- Ring that keeps rain out of a car charger's socket while its hinged lid is shut (IP54).
- Datum: centre of the lid's flat inside face.
- Lid: a round rib, 43 mm across outside and 1 mm high, stands on that face to centre the ring. The ring moves with the lid, which opens 100°.
- Socket: its rim is a flat land from R27.6 to R29, parallel to the lid and 1.8 mm from it when shut.
- Only a small spring and a pair of magnets shut the lid, with about 4 N at its edge by estimate. The seal must not hold it open.
- Outdoors in sun, rain and frost, and opened at every charge.
- Quantity: 20,000 a year.

Little force is available to shut the lid, so the seal has to bend instead of being crushed. It is a thin lip in soft EPDM, 40 Shore A, which also stands sun and weather.

The lip is 0.85 mm thick and flares outward at about 12° to a radius of 28.6 mm. Its edge therefore lands on the flat of the rim, which ends at R29. Unbent, it reaches 2.3 mm from the lid. The rim is 1.8 mm away, so the lip bends 2.3 − 1.8 = 0.5 mm when the lid shuts. That takes up small errors in the hinge.

The foot is a ring 1.4 mm wide with a 43 mm bore. It fits round the lid's rib, which centres it while it is glued.

Compression moulding makes lip and foot in one piece. The flash line is on the lip's outer edge, off the edge that seals.

The model, in OpenSCAD:

```openscad
// Flap seal. Thin lip, drawn unbent, that the spring can shut on the socket's rim; z from the flap's inside.

$fn = 192;

lip_bore_r = 21.5;
lip_r = 28.6;
lip_t = 0.85;
lip_h = 2.3;

lean = [-cos(78), -sin(78)];
root = [lip_bore_r + 1.4, -0.3];
tip = [lip_r, -lip_h - lip_t * lean.y];
heel = root + lean * lip_t;

rotate_extrude()
    polygon([
        [lip_bore_r, 0],
        [lip_bore_r, heel.y],
        heel,
        tip + lean * lip_t,
        tip,
        root,
        [root.x, 0]
    ]);
```
